Film valves stop breath from leaking through a harmonica's idle reed slots. The largest valve is too limp to close by itself and tends to flutter, so it needs a helper on its back.

- Valve: soft vinyl, 21.5 × 3.2 × 0.1 mm, fixed to the plate only at its root end. Datum: that end.
- The slot below is 2.05 mm wide and runs from 2.5 to 20.6 mm.
- The helper must hold the valve shut with no flow, damp it, and let it open from 0.3 kPa.
- A chamber wall lies 2 mm from the valve's centreline, and a reed's pad 2.4 mm on the other side.
- Condensed breath, 0 to 50 °C.
- Eight per instrument, so 40,000 a year.

A second, springier film on the valve's back does all three jobs: it pushes the valve shut, and the two damp each other by rubbing. Polyester keeps its spring in the wet.

I make it 0.075 mm thick and 18.5 mm long. It ends 3 mm short of the valve, so the valve's soft tip can still settle on the plate. It is fixed only at the root end, which leaves 16 mm free to bend. At 0.3 kPa over the slot's width, simple beam theory gives a tip movement of about 11 mm, far more than the valve needs, so it will not hold back a soft breath.

The width is the valve's own, 3.2 mm, which leaves 0.4 mm to the chamber wall. Its corners are rounded to 0.5 mm so that they do not catch or lift. A plain strip like this is die-cut from film.

The part in CadQuery (millimetres):

```python
"""Spring ply A."""

import cadquery as cq

TONGUE_L = {"A": 18, "B": 16.5, "C": 15, "D": 13.5, "E": 12, "F": 10.5}  # six blanks serve all notes
VALVE_W = 3.2
VALVE_ROOT = 2.5
VALVE_LAP = 1
VALVE_R = 0.5
VALVE_L = {size: VALVE_ROOT + TONGUE_L[size] + VALVE_LAP for size in "ABCDE"}  # none on holes 11 and 12
PLY_T, PLY_SHORT = 0.075, 3  # the shorter spring ply, which shuts the valve and damps it by rubbing
size = "A"
length = VALVE_L[size] - PLY_SHORT
thickness = PLY_T

result = (
    cq.Workplane("XY")
    .box(length, VALVE_W, thickness, centered=(False, True, False))
    .edges("|Z")
    .fillet(VALVE_R)
)
```
